This impeller moves sea water, and air while priming, through a small engine's cooling pump. Axial sizes are about its mid-width.

- Chamber: 57 mm bore, end faces 31.59 mm apart. The impeller must seal on the bore and both ends.
- A cam at the top brings the wall in to 22 mm radius. Its solid part is 22 mm wide and must always hold at least one vane.
- Drive: a brass core, 20 mm across and 24.85 mm long, centred in the width and bonded in.
- A rubber plug, 18.8 mm across and 3 mm long, is pushed into the outer end; either end may face out.
- Delivery is at 0.7 bar, up to 3,000 rpm, either way round. Drive torque is up to 4 N m.
- Owners replace it with hand tools.
- 1,000 a year go into new pumps.

Sealing on air calls for soft, springy vanes that always touch the wall. Neoprene, transfer moulded over the core, gives that and stands sea water.

The impeller is 59 mm across, so each tip is pressed in by 1 mm at the bore. Twelve vanes put one every 30°, closer than the cam's solid part is wide. They are straight, for either rotation and for a straight pull from the mould. Each tapers from about 4 mm at the root to 2 mm and ends in a 2.6 mm bead that slides on the wall. Roots are rounded by 1.5 mm, because the cam bends them hard: an estimated 31 % strain, which makes this a wear part.

The 27 mm hub leaves 8.5 mm under the cam for the folded vanes and 3.5 mm of rubber over the core. The width is 31.85 ± 0.15 mm, so the ends are squeezed by 0.11 to 0.41 mm; the widest will drag most. An 18 mm recess at each end grips the plug.

CAD program (OpenSCAD, mm):

```openscad
// Impeller.

$fn = 96;

BORE_D = 57;
IMPELLER_D = BORE_D + 2;
IMPELLER_W = 31.85;  // both ends are moulded to size: width +-0.15, end squeeze 0.11 to 0.41
HUB_D = 27;
VANES = 12;
VANE_ROOT = 4.2;
VANE_NECK = 2;
VANE_BEAD = 2.6;
VANE_BLEND = 1.5;
INSERT_D = 20;  // the insert's outside is knurled and primed for the bond, and drawn plain
RECESS_D = 18;
RECESS_L = 3.5;
INSERT_L = IMPELLER_W - 2 * RECESS_L;

// The vanes as moulded.
bead = (IMPELLER_D - VANE_BEAD) / 2;

module vane() {
    polygon([
        [HUB_D / 2 - 1, -VANE_ROOT / 2],
        [bead, -VANE_NECK / 2],
        [bead, VANE_NECK / 2],
        [HUB_D / 2 - 1, VANE_ROOT / 2]
    ]);
}

module polar_array() {
    for (i = [0 : VANES - 1])
        rotate(i * 360 / VANES) children();
}

module profile() {
    difference() {
        union() {
            // Blend the vane roots into the hub; the beads stay sharp.
            offset(r = -VANE_BLEND) offset(delta = VANE_BLEND) {
                circle(d = HUB_D);
                polar_array() vane();
            }
            polar_array() translate([bead, 0]) circle(d = VANE_BEAD);
        }
        circle(d = RECESS_D);
    }
}

module impeller() {
    rotate(180 / VANES)
        difference() {
            linear_extrude(height = IMPELLER_W, center = true) profile();
            cylinder(h = INSERT_L, d = INSERT_D, center = true);
        }
}

impeller();
```
